A control box hangs by its flange in the hatch of a rescue boat. One gasket seals the flange to the hull's ledge, and another of the same kind seals the cover to the flange: 600 a year. Datum: the hatch's centre, x across, y forward.
1. Cover and flange: 288 mm wide in the middle, bowed in to 252 at the ends, 156 long, corners 10 mm round.
2. The hull's opening begins 21 mm inside that outline.
3. Hard stops hold each gap at 2.4 mm. They and the nut heads are up to 9 mm across, at (±72, ±69), (±120, ±66), (±135, 0) and (0, ±69).
4. A 4 mm peg passes at (36, -68).
5. The flange is only 2 mm plastic and must not be bent by the seal.
6. Keep out water when the boat is swamped.

The thin flange rules out a hard rubber seal, so this is soft closed-cell EPDM foam. It starts at 4 mm and the stops close it to 2.4, a squeeze of 40%; where the flange bows a little between screws, some squeeze remains.

The outside follows the cover. The inside is set in by 20 mm, which keeps the foam 1 mm back from the edge of the hull's opening.

Twelve holes of 9.2 mm clear the stops, so these meet hard and set the gap. They leave about 6 mm of unbroken foam on the inner side and 4 mm outside: water that follows a screw still has a seal to cross. A 5 mm hole clears the peg.

One stroke of a steel-rule die cuts outline and holes together, and one pattern serves both places.

The part in FreeCAD (millimetres):

```python
"""Hatch gasket. Soft closed-cell EPDM foam (ASTM D1056 2A1), drawn at its free thickness"""

import math

import FreeCAD as App
import Part
from FreeCAD import Vector

SIDES = (-1, 1)  # port, starboard
HATCH_W, HATCH_END_W, HATCH_L, HATCH_CORNER = 288, 252, 156, 10
HATCH_GASKET_T = 4
HATCH_LEDGE = 21
HATCH_SCREWS = [(sx * x, sy * y) for x, y in ((72, 69), (120, 66)) for sx in SIDES for sy in SIDES] + [(-135, 0), (135, 0)]
BOX_SCREWS = [(0, s * HATCH_SCREWS[0][1]) for s in SIDES]  # under the cover, they hold the hull's ledge to the control box where the cover's screws stand far apart
KEY_AT = (36, -68)
KEY_D = 4
INSERT_M4 = (4, 6, 9, 0.8, 16)
INSERT_HEAD = INSERT_M4[2]


def hatch_outline(inset=0.0):
    """Straight fore and aft, bowed at each side."""
    bow = (HATCH_W - HATCH_END_W) / 2
    side_r = ((HATCH_L / 2) ** 2 + bow ** 2) / (2 * bow)
    side_x = HATCH_W / 2 - side_r  # centre of the starboard arc
    r = side_r - inset
    y = HATCH_L / 2 - inset
    corner = max(HATCH_CORNER - inset, 8)

    # each corner's arc touches the side's arc and the straight end
    corner_y = y - corner
    corner_x = side_x + math.sqrt((r - corner) ** 2 - corner_y ** 2)
    angle = math.atan2(corner_y, corner_x - side_x)
    middle = (angle + math.pi / 2) / 2
    touch_x = side_x + r * math.cos(angle)
    touch_y = r * math.sin(angle)
    middle_x = corner_x + corner * math.cos(middle)
    middle_y = corner_y + corner * math.sin(middle)

    # counterclockwise, half the outline at a time
    edges = []
    for s in SIDES:
        edges += [
            Part.Arc(Vector(s * touch_x, -s * touch_y, 0), Vector(s * (side_x + r), 0, 0), Vector(s * touch_x, s * touch_y, 0)).toShape(),
            Part.Arc(Vector(s * touch_x, s * touch_y, 0), Vector(s * middle_x, s * middle_y, 0), Vector(s * corner_x, s * y, 0)).toShape(),
            Part.LineSegment(Vector(s * corner_x, s * y, 0), Vector(-s * corner_x, s * y, 0)).toShape(),
            Part.Arc(Vector(-s * corner_x, s * y, 0), Vector(-s * middle_x, s * middle_y, 0), Vector(-s * touch_x, s * touch_y, 0)).toShape(),
        ]
    return Part.Face(Part.Wire(edges))


up = Vector(0, 0, HATCH_GASKET_T)
gasket = hatch_outline().extrude(up)
gasket = gasket.cut(hatch_outline(HATCH_LEDGE - 1).extrude(up))
for x, y in HATCH_SCREWS + BOX_SCREWS:
    gasket = gasket.cut(Part.makeCylinder(INSERT_HEAD / 2 + 0.1, HATCH_GASKET_T, Vector(x, y, 0)))
gasket = gasket.cut(Part.makeCylinder(KEY_D / 2 + 0.5, HATCH_GASKET_T, Vector(*KEY_AT, 0)))

result = gasket
Part.show(result)
```
